The barrel of a robot's elbow is open at the back for service. A cap closes it and lets four motor leads out.

- Barrel end: 166 mm outside, 128 mm mouth, four M5 threads on a 143 mm circle at 45° to the vertical.
- Leads: two of 8 mm and two of 5 mm. They turn down outside, toward the motors' side of the elbow. Their plugs are up to 41 mm across and must pass.
- A slit rubber grommet with a 48 mm neck, for a wall of 2 mm, closes round the leads.
- The cap comes off often and mustn't carry anything else.
- It rides at the elbow, so it should be light. Spatter and splashes reach it.
- The maker can't pay for hard tooling. 300 are needed each year.

Light weight and a small series point to A356 in a sand mould. The cap is a shallow dome, 166 mm across to match the barrel and 24 mm deep, with a 5 mm back wall and an outer edge rounded by 19 mm.

All four leads share one 48 mm hole, which passes the 41 mm plugs. It lies 30 mm below the centre and 10 mm toward the motors, the way the leads turn. A 56 mm spot face around it thins the wall to the 2 mm that the grommet grips.

Four bosses of 19 mm inside the wall take the screws. Counterbores 16 mm deep sink the heads and leave 8 mm of metal under them, so short M5 screws do. Only the joint face, the hole and the screw holes are machined. The joint has no gasket: against splashes it is bedded in liquid sealant, which is renewed each time the cap comes off.

The part in CadQuery (millimetres):

```python
"""Rear cap. Its joint face lies on z = 0, centred on the barrel's axis, and +z points out of the barrel to the rear; on the robot +y is up and -x is toward the motors."""

import cadquery as cq

LEAD = 0.5
CLEAR = {2.5: 2.9, 3: 3.4, 4: 4.5, 5: 5.5, 6: 6.6, 8: 9, 10: 11, 12: 13.5, 16: 18}
SHEET = 2
UP = (0, 0, 1)
DOWN = (0, 0, -1)

LOOM_HOLE = 48
BARREL_D = 166
CAP_LENGTH, CAP_EDGE, CAP_WALL, CAP_CIRCLE, CAP_EYE = 24, 19, 5, 143, (-10, -30)


def facing(way, x=0, y=0, z=0):
    return cq.Plane((x, y, z), (1, 0, 0), way)


def cap_casting():
    cap = (
        cq.Workplane("XZ")
        .polyline([(0, 0), (BARREL_D / 2, 0), ((BARREL_D - 1) / 2, CAP_LENGTH), (0, CAP_LENGTH)])
        .close()
        .revolve(360, (0, 0), (0, 1))
        .faces(">Z").edges().fillet(CAP_EDGE)
    )
    cavity = (
        cq.Workplane("XY", origin=(0, 0, -4))
        .circle((BARREL_D - 2 * CAP_WALL - 2) / 2)
        .extrude(CAP_LENGTH - CAP_WALL + 4, taper=2)
        .faces(">Z").edges().fillet(CAP_EDGE - CAP_WALL)
    )
    bosses = (
        cq.Workplane(facing(DOWN, z=CAP_LENGTH))
        .polarArray(CAP_CIRCLE / 2, 45, 360, 4)
        .circle(19 / 2)
        .extrude(30, taper=2)
    )
    return cap.cut(cavity.cut(bosses))


cap = cap_casting()

eye = (
    cq.Workplane(facing(UP, *CAP_EYE, CAP_LENGTH))
    .circle((LOOM_HOLE + 8) / 2)
    .extrude(-(CAP_WALL - SHEET))
    .circle(LOOM_HOLE / 2)
    .extrude(-(CAP_WALL + 1))
)
cap = (
    cap.cut(eye)
    .faces(">Z").edges(cq.selectors.RadiusNthSelector(0)).chamfer(LEAD)
)

cap = (
    cap.copyWorkplane(cq.Workplane(facing(UP, z=CAP_LENGTH)))
    .polarArray(CAP_CIRCLE / 2, 45, 360, 4)
    .cboreHole(CLEAR[5], 10, 16)
)

result = cap
```
